The cast brake of a reel is set by a dial in its palm-side cover. Turning the dial moves a magnet holder toward the spool. Heights are from the spool's middle, toward the palm, in mm.

- Cover: 18.7 hole, its outer face at 34. Inside is a seat at 32.6 in a recess 22.9 across.
- Magnet holder: three round nubs, radius 0.95, each centred on the top of a radial rib 2 wide and 4.4 long, on an 8.2 radius, at height 29.8 with the brake off. The ribs rise from the holder's face, which is then at 27. It can't turn. It has a 9 hole in its middle and must move 2.2 inward.
- A spring presses holder against dial with 1.8 to 2.3 N.
- Behind the holder, a fixed boss 9 across ends at 22.5.
- At least five settings that stay put, with end stops, within half a turn.
- A palm pressing on it must not change the brake.
- No more than 2 proud of the cover; splash; 200,000 a year.

Three ramps on the back turn rotation into travel: 2.2 mm over 90°, one ramp for each nub, so the holder stays level. Notches every 15° give seven settings. They are 0.12 mm deep, and the holder's own spring keeps the nubs in them. Blocks between the ramps are the end stops. They end at 27.5, and at full brake the tops of the holder's ribs are at 27.6, so they catch by only 0.1 mm there and a hard twist could ride over. The blocks must be 0.3 mm longer: they then catch by 0.4 mm, and still clear the holder's face by 0.2 mm with the brake off.

The dial goes in from inside. Its 22 mm flange rests on the cover's seat, and its 18.4 mm face turns in the hole. A 3.4 mm finger bar, with a hollow on each side for the fingertips, stands 1.3 mm proud.

A palm could push the dial, and the magnets with it, toward the spool. A hollow stem, 8.6 mm across, therefore runs through the holder and ends 0.12 mm short of the fixed boss, which stops the dial there.

All this pulls straight from a two-part mould, in ABS, gated at the flange.

CAD program (CadQuery, mm):

```python
"""Dial."""

from math import asin, cos, degrees, radians, sin, tan
import cadquery as cq


def polar(radius, angle):
    return radius * cos(radians(angle)), radius * sin(radians(angle))


DRAFT = 0.6
DIAL_BOSS_TOP = 34
DIAL_SEAT = 32.6
SHAFT_ENDS = (-20.2, 45)
PAD_T = 1
NUB_R = 8.2
DIAL_TURN = 90
DIAL_RISE = 2.2
DIAL_CLICK = 15
DIAL_D, DIAL_FLANGE_D, DIAL_BACK, DIAL_TOP = 18.4, 22, 31, 35.3
DIAL_STEM, DIAL_HOLLOW = (8.6, 5.8), (16, 32.8)  # the stem stands on the fixed boss when the dial is pressed; hollows beside the finger bar
NUB_AT, CARRIER_BOSS_TOP = DIAL_BACK - 1.2, PAD_T - SHAFT_ENDS[0] + 1.3


def boss(d, z0, z1, draft):
    """Round boss from z0 to z1, narrowing toward z1 by the draft."""
    length = abs(z1 - z0)
    return cq.Workplane(obj=cq.Solid.makeCone(
        d / 2, d / 2 - length * tan(radians(draft)), length,
        cq.Vector(0, 0, z0), cq.Vector(0, 0, z1 - z0)))


def sector(plane, r0, r1, start, end):
    middle = (start + end) / 2
    return (
        plane.moveTo(*polar(r0, start))
        .lineTo(*polar(r1, start))
        .threePointArc(polar(r1, middle), polar(r1, end))
        .lineTo(*polar(r0, end))
        .threePointArc(polar(r0, middle), polar(r0, start))
        .close()
    )


def ramp(r0, r1, start, end, base, rise):
    """A helical wedge that rises from the base between two angles."""
    sections = []
    for t in [k / 4 for k in range(5)]:
        corners = ((r0, base - 0.3), (r1, base - 0.3), (r1, base + rise * t), (r0, base + rise * t))
        points = [cq.Vector(*polar(r, start + (end - start) * t), z) for r, z in corners]
        sections.append(cq.Wire.makePolygon(points, close=True))
    return cq.Workplane(obj=cq.Solid.makeLoft(sections))


r0, r1, nub = NUB_R - 1.1, NUB_R + 1.1, degrees(asin(1.02 / (NUB_R - 1.2)))

finger_bar = (
    cq.Workplane("XY", origin=(0, 0, DIAL_HOLLOW[1]))
    .slot2D(DIAL_D - 0.7, 3.4)
    .extrude(DIAL_TOP - DIAL_HOLLOW[1], taper=3)
    .intersect(cq.Workplane("XZ", origin=(0, 0, DIAL_TOP - 50)).sphere(50))
)

dial = (
    boss(DIAL_FLANGE_D, DIAL_BACK, DIAL_SEAT, draft=1)
    .union(boss(DIAL_D, DIAL_SEAT, DIAL_BOSS_TOP + 0.3, draft=1))
    .cut(boss(DIAL_HOLLOW[0], DIAL_BOSS_TOP + 0.3, DIAL_HOLLOW[1], draft=10))
    .union(finger_bar)
    .union(boss(DIAL_STEM[0], DIAL_BACK, CARRIER_BOSS_TOP + 0.12, draft=DRAFT))
    .cut(boss(DIAL_STEM[1], CARRIER_BOSS_TOP, DIAL_BACK, draft=DRAFT))
)

for start in (30, 150, 270):
    wedge = ramp(r0, r1, start + nub + 1, start - DIAL_TURN - nub - 1, 0.12 - DIAL_BACK,
                 DIAL_RISE * (1 + 2 * (nub + 1) / DIAL_TURN))
    dial = dial.union(wedge.mirror("XY"))

    for turn in range(0, DIAL_TURN + 1, DIAL_CLICK):  # a notch for each setting
        notch = (
            cq.Workplane("YZ", origin=(NUB_R - 1.5, 0, NUB_AT - DIAL_RISE * turn / DIAL_TURN))
            .circle(0.97)
            .extrude(3)
            .rotate((0, 0, 0), (0, 0, 1), start - turn)
        )
        dial = dial.cut(notch)

    # stop between two ramps
    stop = sector(cq.Workplane("XY", origin=(0, 0, -DIAL_BACK)),
                  r0 - 0.1, r1 + 0.1, start + nub, start + 120 - DIAL_TURN - nub)
    dial = dial.union(stop.extrude(DIAL_RISE + 1.3, taper=DRAFT).mirror("XY"))

result = dial
```
